- Four of these raise the cradle of a die clamp by 50 mm, by spanner, and hold it at either height.
- Datum: the top of a steel pad, 50 across and 12 thick, with a 16 mm bore. A 4 mm pin crosses the pad 8 from the bore's axis and 6 below the top. It must keep the screw from lifting out.
- The cradle's plate is 20 thick and tapped M24. Its underside is 28 above the datum when low, 78 when high.
- A thin M24 nut, 12 high, locks against that underside. It must slacken by two turns when the cradle is low.
- Load: up to 7.5 kN down on one screw.
- Wet and dusty; used only at die changes.
- 480 a year.

The cradle's thread is the nut, so the screw itself has to turn and stay at one height. A hexagon 36 across and 10 high does two things: its underside rests on the pad, and a spanner turns it. Turning it from hexagon bar saves milling the flats.

Below it a 15.9 mm journal turns in the pad. A 4.2 mm groove in the journal takes the cross pin, which leaves it free to turn but not to rise.

Above the hexagon comes a relief, 6 long and 19.5 thick, then the thread from 16 to 111. Low down, the lock nut fills 16 to 28. The relief gives it exactly the 6 mm of two turns. High up, the thread still stands 13 above the plate.

The relief carries 7.5 kN at 25 MPa, so plain C45 will do.

The part in OpenSCAD (millimetres):

```openscad
// Jack screw.

$fn = 96;

PITCH = 3;
FLATS = 36;
JACK_D = 24;
JACK_L = 111;
JACK_HEAD = 10;
PAD_T = 12;

PIVOT_D = 16 - 0.1;
RELIEF_D = JACK_D - 1.5 * PITCH;
RELIEF_L = 2 * PITCH;
EDGE = 2;

module hexagon(flats, z0, z1) {
    translate([0, 0, z0])
        cylinder(d = flats / cos(30), h = z1 - z0, $fn = 6);
}

// Both ends are chamfered by EDGE.
module shaft() {
    z = 0.5 - PAD_T;
    rotate_extrude()
        polygon([
            [0, z],
            [PIVOT_D / 2 - EDGE, z],
            [PIVOT_D / 2, z + EDGE],
            [PIVOT_D / 2, 0],
            [JACK_D / 2, 0],
            [JACK_D / 2, JACK_HEAD],
            [RELIEF_D / 2, JACK_HEAD],
            [RELIEF_D / 2, JACK_HEAD + RELIEF_L],
            [JACK_D / 2, JACK_HEAD + RELIEF_L],
            [JACK_D / 2, JACK_L - EDGE],
            [JACK_D / 2 - EDGE, JACK_L],
            [0, JACK_L]
        ]);
}

// A groove between two diameters, its middle at z.
module groove(d0, d1, z, width) {
    rotate_extrude()
        translate([d0 / 2, z - width / 2])
            square([(d1 - d0) / 2, width]);
}

difference() {
    union() {
        shaft();
        hexagon(FLATS, 0, JACK_HEAD);
    }
    groove(11.8, 16, -PAD_T / 2, 4.2);  // the pin in this groove holds the cradle down
}
```
